Needed 100,000 times a year, this small gear drives a 62-tooth acetal wheel in a window cleaning robot: module 0.8, 20°, profile shift −0.3, 8 mm wide, at 30 mm centres, with at most 96 N on the teeth. Taking the wheel's lower face as zero, the tray's boss ends at −0.6 mm, and a coaxial nylon worm wheel, which brings in the torque, fills the space from 9.4 mm upward. Both turn together on a fixed 3 mm steel pin, greased and out of the airflow.

The centres leave 13 teeth. A profile shift of +0.3 avoids undercut, which begins below about 0.24 at this count, and thickens the roots.

With 96 N on 8 mm of width, even a form factor of 4 gives only 60 MPa. That is easy for sintered steel but heavy for a plastic pinion, whose few teeth work 4.8 times as often as the wheel's. Pressing makes the teeth and bore in one stroke. Roots are rounded by 0.25 mm.

The pinion is 12.4 mm long, from −0.5 to 11.9 mm. The upper 2.5 mm of its teeth are for the nylon worm wheel to be moulded round, so the teeth themselves carry the torque and no key is needed.

The bore is 4.8 mm. Nylon flows through it and becomes the bush on the 3 mm pin, and 2 mm of steel remain under the roots. Both ends are alike, so it goes into the mould either way up.

The part in CadQuery (millimetres):

```python
"""Pinion. The compound gear's small wheel, of sintered steel. It goes into the mould either way up.

Z counts from the window's glass: the 62-tooth wheel's lower face, the brief's zero, lies at Z = 20.6.
"""

import math
import cadquery as cq

MODULE, PRESSURE_ANGLE, BACKLASH, SHIFT, ROOT_FILLET = 0.8, 20, 0.1, 0.3, 0.25
PINION_TEETH = 13
PINION_Z = 20.1
PINION_TOP = 32.5
PINION_BORE = 4.8
PINION_CHAMFER = 0.3


def polar(r, angle):
    return (r * math.cos(math.radians(angle)), r * math.sin(math.radians(angle)))


def spur(teeth, shift, z, height):
    """Involute spur teeth with rounded roots, the first on +X."""
    angle = math.radians(PRESSURE_ANGLE)
    pitch = MODULE * teeth / 2
    base, tip, root = pitch * math.cos(angle), pitch + MODULE * (1 + shift), pitch - MODULE * (1.25 - shift)
    involute = lambda a: math.tan(a) - a
    thick = MODULE * (math.pi / 2 + 2 * shift * math.tan(angle)) - BACKLASH
    half = lambda r: math.degrees(thick / 2 / pitch + involute(angle) - involute(math.acos(min(base / r, 1))))
    flank = [base + (tip - base) * f for f in (0, 0.12, 0.35, 0.65, 1)]
    step = 360 / teeth

    plan = cq.Workplane("XY", origin=(0, 0, z)).moveTo(*polar(root, -half(base)))
    for k in range(teeth):
        a = k * step
        plan = (
            plan.lineTo(*polar(base, a - half(base)))
            .spline([polar(r, a - half(r)) for r in flank[1:]], includeCurrent=True)
            .threePointArc(polar(tip, a), polar(tip, a + half(tip)))
            .spline([polar(r, a + half(r)) for r in flank[-2::-1]], includeCurrent=True)
            .lineTo(*polar(root, a + half(base)))
            .threePointArc(polar(root, a + step / 2), polar(root, a + step - half(base)))
        )
    return (
        plan.close()
        .extrude(height)
        .edges("|Z")
        .filter(lambda e: math.hypot(e.Center().x, e.Center().y) < root + 0.01)
        .fillet(ROOT_FILLET)
    )


result = (
    spur(PINION_TEETH, SHIFT, PINION_Z, PINION_TOP - PINION_Z)
    .faces(">Z")
    .workplane(origin=(0, 0, PINION_TOP))
    .hole(PINION_BORE)
    .edges("%CIRCLE")
    .filter(lambda e: abs(2 * e.radius() - PINION_BORE) < 0.01)
    .chamfer(PINION_CHAMFER)
)
```
